A MIG torch is held by its metal neck in a steel clamp on an earthed machine. This piece lies between the two.

- Neck: 22 mm diameter, straight for 120 mm.
- Clamp: bore of 25.03 mm, 40 mm long. A 2 mm slit down one side is closed by an M6 screw.
- The torch must be electrically separate from the clamp, also when spatter dust settles at the clamp's ends.
- The clamp's squeeze must reach the neck and hold the torch, which weighs about 1 kg with its share of the lead.
- With the screw slackened, the torch must slide along its axis to set its height.
- Warmth from an air-cooled torch.
- 12 a year.

The space between neck and clamp is a ring about 1.5 mm thick. It has to insulate, bear a squeeze and stand a warm torch. Phenolic laminate does this where a softer plastic would creep under the screw, and it turns cleanly to a thin tube.

I make it 25 mm outside and 22.03 mm inside, so it slips into the clamp and the neck slips through it. A closed tube would resist the squeeze and leave the torch loose. One 2 mm slit along its full length lets it close; taking up the play needs only about 0.1 mm of that.

The length is 46 mm, so it stands out 3 mm at each end of the clamp. Dust then has to bridge that step before it joins neck and clamp. At an open slit it would have only the wall's 1.5 mm to cross, and the sleeve would not keep torch and clamp apart once dust settles there. I therefore have the slit filled flush, over all 46 mm, with heat-resistant silicone rubber, while the sleeve sits on a greased 22 mm bar. The slit's own walls are wiped free of grease first, so that the rubber bonds to them. Cured, the rubber still gives way by the 0.1 mm that the squeeze needs. The neck is long enough for the torch to slide by 74 mm in all.

The model, in FreeCAD:

```python
"""Torch sleeve."""

import FreeCAD as App
import Part
from FreeCAD import Vector

CHAMFER = 0.5
SLIP = 0.03
NECK_D = 22
CLAMP_H = 40
SLIT = 2
SLEEVE_D = 25
SLEEVE_H = CLAMP_H + 2 * 3


def half_section(*points):
    """The outline (radius, z) of a round piece, to be revolved about z."""
    corners = [Vector(0, r, z) for r, z in points]
    return Part.Face(Part.makePolygon(corners + corners[:1]))


inside = (NECK_D + SLIP) / 2
outside = SLEEVE_D / 2

section = half_section(
    (inside + CHAMFER, 0),
    (inside, CHAMFER),
    (inside, SLEEVE_H - CHAMFER),
    (inside + CHAMFER, SLEEVE_H),
    (outside - CHAMFER, SLEEVE_H),
    (outside, SLEEVE_H - CHAMFER),
    (outside, CHAMFER),
    (outside - CHAMFER, 0),
)
sleeve = section.revolve(Vector(0, 0, 0), Vector(0, 0, 1), 360)
slit = Part.makeBox(SLIT, NECK_D, SLEEVE_H, Vector(-SLIT / 2, 0, 0))  # then filled flush with silicone rubber, not drawn

result = sleeve.cut(slit)
Part.show(result)
```
